This part closes the output end of an 80 mm planetary gearbox and holds two taper-roller cups, 47 mm across and 11.5 mm wide, whose backs stand 19 and 23 mm behind the output face, with a 40 × 52 × 7 mm shaft seal from 3 mm in front of that face to 4 mm behind it. The customer's machine locates on a 60 h7 pilot, 3 mm high, with four M6 screws on a 70 mm circle; at 23 mm begins a steel barrel with a 72 mm bore, narrowing to 70.5 mm from 11 mm in, 14.5 mm deep in all, with four radial 5.5 mm holes 6.5 mm from its end, and the planet carrier turns from 38 mm on. At stall the front cup takes 7.5 kN and 39 Nm passes to the machine; the joint must keep grease in and dust out, and 3,000 are needed a year.

The bearings must stay true to the barrel, so everything is turned from 6061-T6: pilot, seal bore and front seat in one chucking, spigot and rear seat in the next.

Aluminium grows more than the steel cups when warm, so the seats are 46.95 mm, 0.05 mm tight. A 4 mm shoulder between the cups has a 41 mm bore, which leaves room for the roller cages.

The pressed-in rear cup swells the spigot around it, so the spigot is turned to 71.97 mm, 0.02 mm under its normal fit. Beyond the screw holes it steps down to a 70.4 mm nose with the O-ring groove. The ring passes the holes untouched and is squeezed only in the barrel's 70.5 mm bore: 1.5 mm of cord in a 1.2 mm gap.

The radial M5 holes are blind and leave about 3 mm of wall to the rear seat. The M6 threads are 12 mm deep. Anodising protects the outside; the fits are masked.

CAD program (CadQuery, mm):

```python
"""Output housing."""

import math
import cadquery as cq

SLIP = 0.03  # off the shaft of a spigot or a sliding seat
SEAM = 0.3  # broken edge where two housings meet
LEAD_IN = 0.5
TAP_DRILL = {2.5: 2.05, 3: 2.5, 4: 3.3, 5: 4.2, 6: 5, 12: 10.5, 25: 24}
DRILL_POINT = 140
QUARTERS = (0, 90, 180, 270)
BARREL_D = 80
HOUSING_L = 23
SPIGOT_D, SPIGOT_L, SPIGOT_PLAY = 72, 14, 0.01  # H6/js6, which centres the sun on the carrier
SPIGOT_SWELL = 0.02  # off the output housing's spigot, which the pressed-in rear cup widens by as much
REGISTER_L = 9.5
SEAL_BORE_D = 70.5
NOSE_PLAY = 0.1
O_GROOVE_D, O_GROOVE_FROM, O_GROOVE_W = 68.1, 10.9, 2
BARREL_SCREW_FROM_SEAM = 6.5
BARREL_TAP, BARREL_DRILL = 7.5, 8.8  # depths under the spigot's face
PILOT_D, PILOT_L, FACE_CHAMFER = 60, 3, 1.5
FACE_CIRCLE, FACE_TAP, FACE_DRILL = 70, 12, 15
FACE_ANGLES = (45, 135, 225, 315)
OUT_BEARING = (25, 47, 15)
OUT_SEAL = (40, 52, 7)
OUT_SHOULDER_AT, OUT_SHOULDER_L, OUT_SHOULDER_BORE = 19, 4, 41  # DIN 5418: room for both cages, which stand proud of the cups
OUT_SEAT_D = OUT_BEARING[1] - 0.05  # R6: the aluminium grips the cups up to 108 C
REAR_CUP_AT = OUT_SHOULDER_AT + OUT_SHOULDER_L


def polar(radius, angle):
    return radius * math.cos(math.radians(angle)), radius * math.sin(math.radians(angle))


def lean(height, angle):
    return height * math.tan(math.radians(angle))


def broken(contour):
    """(diameter, z) corners of a turned contour; a third number chamfers that corner."""
    corners = []
    for k, (d, z, *chamfer) in enumerate(contour):
        if not chamfer:
            corners.append((d, z))
            continue
        for other in (contour[k - 1], contour[(k + 1) % len(contour)]):
            way = cq.Vector((other[0] - d) / 2, other[1] - z, 0).normalized() * chamfer[0]
            corners.append((d + 2 * way.x, z + way.y))
    return corners


def placed(contour, start, way):
    """The contour laid from this z, running up (1) or down (-1)."""
    return [(d, start + way * z, *chamfer) for d, z, *chamfer in contour]


def turned(*contour):
    """A round piece, revolved about z from its half section."""
    points = [(d / 2, z) for d, z in broken(contour)]
    return cq.Workplane("XZ").polyline(points).close().revolve(360, (0, 0, 0), (0, 1, 0))


def tapped(size, thread, drilled):
    """A blind tapped hole that goes down from the origin."""
    core = TAP_DRILL[size]
    point = lean(core / 2, 90 - DRILL_POINT / 2)
    return turned((0, 1), (size, 1), (size, -thread), (core, -thread), (core, -drilled), (0, -drilled - point))


SPIGOT = [(SPIGOT_D - SPIGOT_PLAY, 0), (SPIGOT_D - SPIGOT_PLAY, REGISTER_L - 0.2), (SEAL_BORE_D - NOSE_PLAY, O_GROOVE_FROM - LEAD_IN), (SEAL_BORE_D - NOSE_PLAY, SPIGOT_L, SEAM)]
HOUSING_END = HOUSING_L + SPIGOT_L
HOUSING_NOSE = [(OUT_SEAL[1], -PILOT_L, LEAD_IN), (PILOT_D - SLIP, -PILOT_L, LEAD_IN), (PILOT_D - SLIP, 0), (BARREL_D, 0, FACE_CHAMFER), (BARREL_D, HOUSING_L, SEAM)]
HOUSING_SPIGOT_D = SPIGOT_D - SPIGOT_PLAY - SPIGOT_SWELL
HOUSING_SPIGOT = placed([(HOUSING_SPIGOT_D, z) for _, z in SPIGOT[:2]] + SPIGOT[2:], HOUSING_L, 1)
HOUSING_REAR_SEAT = [(OUT_SEAT_D, HOUSING_END, LEAD_IN), (OUT_SEAT_D, REAR_CUP_AT)]
HOUSING_BORE = [(OUT_SHOULDER_BORE, REAR_CUP_AT), (OUT_SHOULDER_BORE, OUT_SHOULDER_AT), (OUT_SEAT_D, OUT_SHOULDER_AT),
                (OUT_SEAT_D, OUT_SEAL[2] - PILOT_L, LEAD_IN), (OUT_SEAL[1], OUT_SEAL[2] - PILOT_L)]

housing = turned(*HOUSING_NOSE, *HOUSING_SPIGOT, *HOUSING_REAR_SEAT, *HOUSING_BORE)

o_groove = (
    cq.Workplane("XY", origin=(0, 0, HOUSING_L + O_GROOVE_FROM))
    .circle(BARREL_D / 2)
    .circle(O_GROOVE_D / 2)
    .extrude(O_GROOVE_W)
)
housing = housing.cut(o_groove)

face_hole = tapped(6, FACE_TAP, FACE_DRILL).rotate((0, 0, 0), (1, 0, 0), 180)
for a in FACE_ANGLES:
    housing = housing.cut(face_hole.translate((*polar(FACE_CIRCLE / 2, a), 0)))

barrel_hole = (
    tapped(5, BARREL_TAP, BARREL_DRILL)
    .rotate((0, 0, 0), (0, 1, 0), 90)
    .translate((SPIGOT_D / 2, 0, HOUSING_L + BARREL_SCREW_FROM_SEAM))
)
for a in QUARTERS:
    housing = housing.cut(barrel_hole.rotate((0, 0, 0), (0, 0, 1), a))

result = housing
```
